- A soft cat's face round the touchscreen of a restaurant robot. Children will pull at it.
- Staff take it off by hand, wash it and put it back, without tools.
- Datum: middle of the glass, its front face z = 0.
- Glass: 252 x 174 mm with 8 mm corners. Behind it a plastic tub of the same outline, tapering 1 degree, ends at z = -16 with its rear edge rounded to 4.5 mm.
- Behind the tub: the robot's hood, up to 227 mm wide, from z = -16.3, with its roof 84 mm above the middle; and, from 60 mm below the middle downward, the column's front, 235 mm wide, from z = -19.
- Visible picture: 217 x 136 mm; nothing may cover it, and fingers need to reach its edges.
- The face should read as a cat from across a room.
- Grease, hot water, detergent.
- 1,500 a year, one on each robot.

Something that is pulled on and off by hand and washed hot calls for silicone. It holds by its own stretch and by two lips behind the tub. The pocket is 248 x 170 mm, 4 mm less each way than the glass, or about 1.5% round the tub. Its wall reaches back to z = -18, past the tub's end.

By stretch alone it wouldn't stay on when children pull. In soft silicone of about 2 MPa, 1.5% puts 9 N into the wall's 300 mm2, and with a friction of 0.5 that grips with 2 x 3.14 x 9 x 0.5 = 28 N all round, less at one ear or with grease. A child can pull with 50 N or more. So both sides reach back to z = -22 and end in a lip, 130 mm long, 6 mm thick and 8 mm inward from the pocket's wall, behind the tub's straight sides. The tub's rounded edge takes 4.5 mm of that, which leaves 3.5 mm to bear on its flat back, on average 6.25 mm from the wall. If one lip takes all 50 N, spread along it, it bends by 50 x 6.25^3 / (3 x 2 x 2340) = 0.9 mm and shears by 1.2 x 50 x 6.25 / (0.67 x 780) = 0.7 mm, 1.6 mm in the lip alone, and its root tilts too, since the wall that holds it is as soft; 4 mm thick the lip alone would give 4 mm, and could slip off. The lips stop 55 mm below the middle, above the column; they clear the hood by over 2 mm, and stretch off the tub and the mould's core one side at a time. Along the top the hood's roof leaves only 3 mm, too little for a lip, and a pull at an ear bears mostly on the upper end of one lip, so the first covers must be pulled at an ear with 50 N, greasy, and stay on.

In front a 4 mm thick lip covers the glass's edge by 7 mm at the sides. The opening of 238 x 160 mm leaves 10 to 14 mm round the picture for fingers.

The outline is a cushion 283 mm wide with bowed sides, chin and top. The thick rim is soft to bump into, with 7 mm rounding on the front edge. Two ears rise above it, and three whiskers stand out on each side. Eyes, nose, forelock and two flowers are raised shapes on the upper rim, so no paint has to survive the washing. The ears have no blind holes at their roots, which would serve nothing and hold grease.

The raised shapes face forward and the pocket opens to the rear, so it can be pressed and cured in one piece.

The model, in build123d:

```python
"""Cat cover. Silicone, pulled over the screen: ears, whiskers, eyes, nose, forelock and two flowers."""

from build123d import *

GLASS = (252, 174)
CAT_W, CAT_TOP, CAT_CHIN, CAT_FRONT, CAT_BACK = 283, 111, -98, 4, -18
CAT_OPENING, CAT_OPENING_V, CAT_STRETCH = (238, 160), -2, 4
FRAME_DEEP = 16  # the tub's back
LIP, LIP_ROOT, LIP_V = (8, 130, 6), 6, 10  # inward from the pocket's wall, length, thickness; its hold on the wall's back; its middle
EAR = [(120, 84), (112, 142, 13), (62, 100)]
WHISKERS = [(28, 4), (-4, -8), (-35, -20)]  # height and slope
WHISKER_X, WHISKER_L, WHISKER_D = 141, 26, 8
EYE_X, EYE_V = 37, 97
FLOWERS = [(71, 100, 22), (91, 93, 19)]
SIDES = (-1, 1)
ON = (Align.CENTER, Align.CENTER, Align.MIN)


def outline(plane, corners):
    """A polygon; a third number rounds that corner."""
    with BuildSketch(plane) as sketch:
        Polygon(*[c[:2] for c in corners], align=None)
        for u, v, radius in (c for c in corners if len(c) == 3):
            fillet(sketch.vertices().sort_by_distance((u, v, 0))[0], radius)
    return sketch.sketch


def cat_face(z):
    """A cushion with bowed sides."""
    x, top, chin = CAT_W / 2, CAT_TOP, CAT_CHIN
    with BuildSketch(Plane.XY.offset(z)) as face:
        with BuildLine():
            ThreePointArc((x - 11, top - 14), (0, top), (11 - x, top - 14))
            ThreePointArc((x - 7, chin + 8), (0, chin), (7 - x, chin + 8))
            for side in SIDES:
                ThreePointArc((side * (x - 11), top - 14), (side * x, -8), (side * (x - 7), chin + 8))
        make_face()
        fillet(face.vertices(), 26)
    return face.sketch


front = Plane.XY.offset(CAT_FRONT)
with BuildPart() as cat:
    extrude(cat_face(CAT_BACK), CAT_FRONT - CAT_BACK)
    fillet(cat.edges().group_by(Axis.Z)[-1], 7)
    fillet(cat.edges().group_by(Axis.Z)[0], 3)
    for side in SIDES:
        ear = [(side * p[0], *p[1:]) for p in EAR]
        with BuildPart(mode=Mode.PRIVATE) as lobe:
            extrude(outline(Plane.XY.offset(-9), ear), 11)
            fillet([e for e in lobe.edges().group_by(Axis.Z)[-1] if e.center().Y > 100], 2.5)
            extrude(outline(Plane.XY.offset(0), [(side * 108, 104, 2), (side * 105, 128, 5), (side * 77, 108, 1)]), 3, mode=Mode.SUBTRACT)
        add(lobe.part)
        for v, slope in WHISKERS:
            with Locations(Location((side * WHISKER_X, v, CAT_FRONT - 2.5), (0, 0, side * slope))):
                with BuildPart(mode=Mode.PRIVATE) as whisker:
                    Box(WHISKER_L, WHISKER_D, 10)
                    fillet(whisker.edges(), 3.6)
                add(whisker.part)
    with BuildSketch(front.offset(-6)):
        with Locations((-EYE_X, EYE_V), (EYE_X, EYE_V)):
            Circle(5.5)
        with Locations((0, EYE_V)):
            Ellipse(5, 3.5)
        for side in SIDES:
            SlotArc(CenterArc((side * 4.5, EYE_V - 4.5), 4.5, -90 - 55, 110), 1.6)
        with Locations(*[(x, CAT_TOP - 5) for x in (-16, 0, 16)]):
            Ellipse(5.5, 4)
    extrude(amount=7.2)
    for k, (x, v, size) in enumerate(FLOWERS):
        with BuildSketch(front.offset(-6)):
            with Locations((x, v)):
                Circle(size * 0.24)
                with PolarLocations(size * 0.32, 5, 30 + 20 * k):
                    Circle(size * 0.18)
        extrude(amount=9 - 0.5 * k)
        with Locations((x, v, CAT_FRONT + 1)):
            Cylinder(size * 0.12, 3, align=ON)
    with BuildSketch():  # smaller than the screen, so that it is stretched on
        RectangleRounded(*[size - CAT_STRETCH for size in GLASS], 8 - CAT_STRETCH / 2)
    extrude(amount=CAT_BACK, mode=Mode.SUBTRACT)
    for side in SIDES:  # lips that hook behind the tub, beside the hood and above the column
        with Locations((side * (GLASS[0] - CAT_STRETCH - LIP[0] + LIP_ROOT) / 2, LIP_V, -FRAME_DEEP - LIP[2] / 2)):
            with BuildPart(mode=Mode.PRIVATE) as lip:
                Box(LIP[0] + LIP_ROOT, LIP[1], LIP[2])
                fillet(lip.edges().group_by(Axis.Z)[0], 1.5)
            add(lip.part)
    with BuildSketch():
        with Locations((0, CAT_OPENING_V)):
            RectangleRounded(*CAT_OPENING, 5)
        with Locations((0, CAT_OPENING_V + CAT_OPENING[1] / 2 + 2)):
            Trapezoid(48, 6, 50)
    extrude(amount=CAT_FRONT + 1, mode=Mode.SUBTRACT)

result = cat.part
```
